A measuring machine's stone table rests on a welded steel stand. This part is the upper rail along each side.

- Two legs, 80 mm square, stand under it, 340 mm either side of its middle.
- Seat plates, 100 mm square, are welded on top above both legs and, on one of the two rails, at the middle. Some carry an M16 screw whose tip comes through the plate and needs free depth below.
- Cross rails, 80 mm square, are welded to its inner side at the legs.
- Worst load: 5 kN down on the middle seat.
- The table is levelled after loading, so a steady sag of 0.3 mm is harmless.
- Indoor workshop, oil mist.
- 400 a year.

The load sits midway between legs 680 mm apart, so the rail works in bending: 5,000 × 680/4 = 850 N·m. I take square tube, 80 x 80 x 4, in S235, which matches the legs and welds without special care. Even at the section weakened by a screw hole the stress is about 36 MPa, and the sag is about 0.14 mm.

The length is 780 mm. That carries the rail 50 mm past each leg's centre, so it supports the end seat plates over their full length.

Three 18 mm holes go through the top wall only, at the middle and above the legs, to clear the tips of M16 screws. Screw tips that reach 7 mm below their seat plates would strike a closed wall. Every rail gets all three, so one piece fits either side. The tube is sawn and drilled; it needs no other machining before welding.

CAD program (CadQuery, mm):

```python
"""Stand top rail. It lies along Z with its middle at the origin; its top faces +Y."""

import cadquery as cq

STAND_Y = (-480, 200)
STAND_TUBE, STAND_WALL, STAND_R, STAND_OVERHANG = 80, 4, 8, 50
STAND_LONG = STAND_Y[1] - STAND_Y[0]
TIP_HOLE_D = 18  # clears the tip of an M16 screw


def box_tube(size, wall, r, length):
    outer = cq.Workplane("XY").box(size[0], size[1], length).edges("|Z").fillet(r)
    inner = (
        cq.Workplane("XY")
        .box(size[0] - 2 * wall, size[1] - 2 * wall, length)
        .edges("|Z")
        .fillet(r - wall)
    )
    return outer.cut(inner)


def drill(mouths, d, wall):
    """Holes down through the top wall."""
    return (
        cq.Workplane("XZ", origin=(0, STAND_TUBE / 2, 0))
        .pushPoints(mouths)
        .circle(d / 2)
        .extrude(wall + 0.3)
    )


length = STAND_LONG + 2 * STAND_OVERHANG
holes = [(0, z) for z in (-STAND_LONG / 2, STAND_LONG / 2, 0)]  # above the legs and at the middle

tube = box_tube((STAND_TUBE, STAND_TUBE), STAND_WALL, STAND_R, length)
result = tube.cut(drill(holes, TIP_HOLE_D, STAND_WALL))
```
